- A brush section hangs on upright steel rods and is partly carried by coil springs round them. This part passes the spring's force to the rod, centres the spring, and stops the rod when it has dropped 30 mm.
- Datum: underside of the rod's head, which is 18 mm across. The rod is 12 mm.
- Spring: 30 mm outside, 1.8 mm wire. It pushes up with 28 N at rest and 36 N at the stop.
- Inside the spring stands a guide sleeve, 24 mm outside. At rest its flat top is 35.5 mm below the datum. A ball bush with a seal sits flush in it.
- Stop load: up to 100 N when a crane jerks the robot.
- Wet, gritty, in the sun.
- 100 a year.

The drop fixes the height: 35.5 − 30 = 5.5 mm from the rod's head to the stopping face. I split it into a 3 mm flange, on which the spring pushes, and a 2.5 mm spigot, which enters the spring and lands on the guide sleeve.

The spigot is 25.6 mm across. The spring's inside is 30 − 2 × 1.8 = 26.4 mm, so it is centred with 0.4 mm of play all round. A 0.5 mm chamfer leads it in. The flange is as wide as the spring, 30 mm, and the bore of 12.1 mm slips over the rod.

Acetal doesn't rust, takes up little water, and lands quietly on the sleeve. It must be a black, UV-stabilised grade, as plain acetal chalks and cracks in the sun.

A spigot that was flat right in to the bore would land not only on the sleeve's rim but also on the ball bush and its seal, which sit flush inside it. So its face has a recess round the bore, 20 mm across and 1 mm deep, and the rim alone takes the blow, on 138 mm². At 100 N the pressure on the rim is then 0.7 MPa, which is nothing for acetal. All faces are round about one axis, so the cap is turned from rod in one chucking and parted off. A mould wouldn't pay at a hundred a year.

The model, in build123d:

```python
"""Spring cap. z = 0 is the flange's underside, on which the spring pushes. The underside of the rod's head is z = 3."""

from build123d import *

PITCHES = {3: 0.5, 4: 0.7, 5: 0.8, 6: 1, 8: 1.25, 10: 1.5, 12: 1.75, 16: 2}  # ISO 261 coarse
HOOD_TOP = 178
SPINE = {"type": "box", "w": 60, "h": 30, "wall": 2, "r": 0}
SPINE_TOP, SPINE_Z = HOOD_TOP + SPINE["h"], HOOD_TOP + SPINE["h"] / 2
FLOAT_UP, FLOAT_DOWN = 50, 30  # up nearly as far as the robot sinks when it is parked without air
GUIDE_L = 66
GUIDE_Z = SPINE_TOP + FLOAT_UP
BLOCK_H = 10
BLOCK_Z = GUIDE_Z + 5
ROD_L = 160
ROD_SEAT_FLAT = 6.5
ROD_Z = SPINE_Z + ROD_SEAT_FLAT
SPRING_CAP_T, SPRING_CAP_BORE = 3, 12.1
CAP_RECESS_D, CAP_RECESS_DEEP = 20, 1  # keeps the blow at the stop off the ball bush and its seal
SPRING_Z = BLOCK_Z + BLOCK_H
SPRING_L = ROD_Z + ROD_L - SPRING_CAP_T - SPRING_Z
SPRING_WIRE = 1.8
SPRING_D = 30
UP = (Align.CENTER, Align.CENTER, Align.MIN)
X, Y, Z = Vector(1, 0, 0), Vector(0, 1, 0), Vector(0, 0, 1)


def frame(at, z=Z, x=None):
    """A place at a point, with its z and x axes."""
    z = Vector(z).normalized()
    x = Vector(x) if x is not None else (Y if abs(z.X) > 0.9 else X)
    return Location(Plane(origin=at, z_dir=z, x_dir=x - z * x.dot(z)))


def outline(points, corner=0):
    with BuildSketch() as shape:
        with BuildLine():
            Polyline(*points, close=True)
        make_face()
        if corner:
            fillet(shape.vertices(), corner)
    return shape.sketch


def spin(profile):
    """Revolves (radius, z) points about z."""
    revolve(Plane.XZ * outline(profile), axis=Axis.Z)


def drill(holes):
    for h in holes:
        with Locations(frame(h.at, h.along)):
            Cylinder(h.d / 2, h.depth, align=UP, mode=Mode.SUBTRACT)
            if h.kind == "blind":  # the tap drill goes three pitches deeper
                Cylinder((h.d - PITCHES[h.d]) / 2, h.depth + 3 * PITCHES[h.d], align=UP, mode=Mode.SUBTRACT)
            if h.kind in ("pointed", "dowel"):  # the drill's point of 118 degrees
                with Locations((0, 0, h.depth)):
                    Cone(h.d / 2, 0, 0.3 * h.d, align=UP, mode=Mode.SUBTRACT)


CAP_SLEEVE, CAP_SPIGOT_R = SPRING_Z + SPRING_L - FLOAT_DOWN - GUIDE_Z - GUIDE_L, SPRING_D / 2 - SPRING_WIRE - 0.4
SPRING_CAP_OUTSIDE = [(CAP_SPIGOT_R - 0.5, -CAP_SLEEVE), (CAP_SPIGOT_R, -CAP_SLEEVE + 0.5), (CAP_SPIGOT_R, 0), (SPRING_D / 2, 0), (SPRING_D / 2, SPRING_CAP_T)]
SPRING_CAP_INSIDE = [(SPRING_CAP_BORE / 2, SPRING_CAP_T), (SPRING_CAP_BORE / 2, CAP_RECESS_DEEP - CAP_SLEEVE),
                     (CAP_RECESS_D / 2, CAP_RECESS_DEEP - CAP_SLEEVE), (CAP_RECESS_D / 2, -CAP_SLEEVE)]
profile = SPRING_CAP_OUTSIDE + SPRING_CAP_INSIDE
holes = ()

with BuildPart() as piece:
    spin(profile)
    drill(holes)

result = piece.part
```
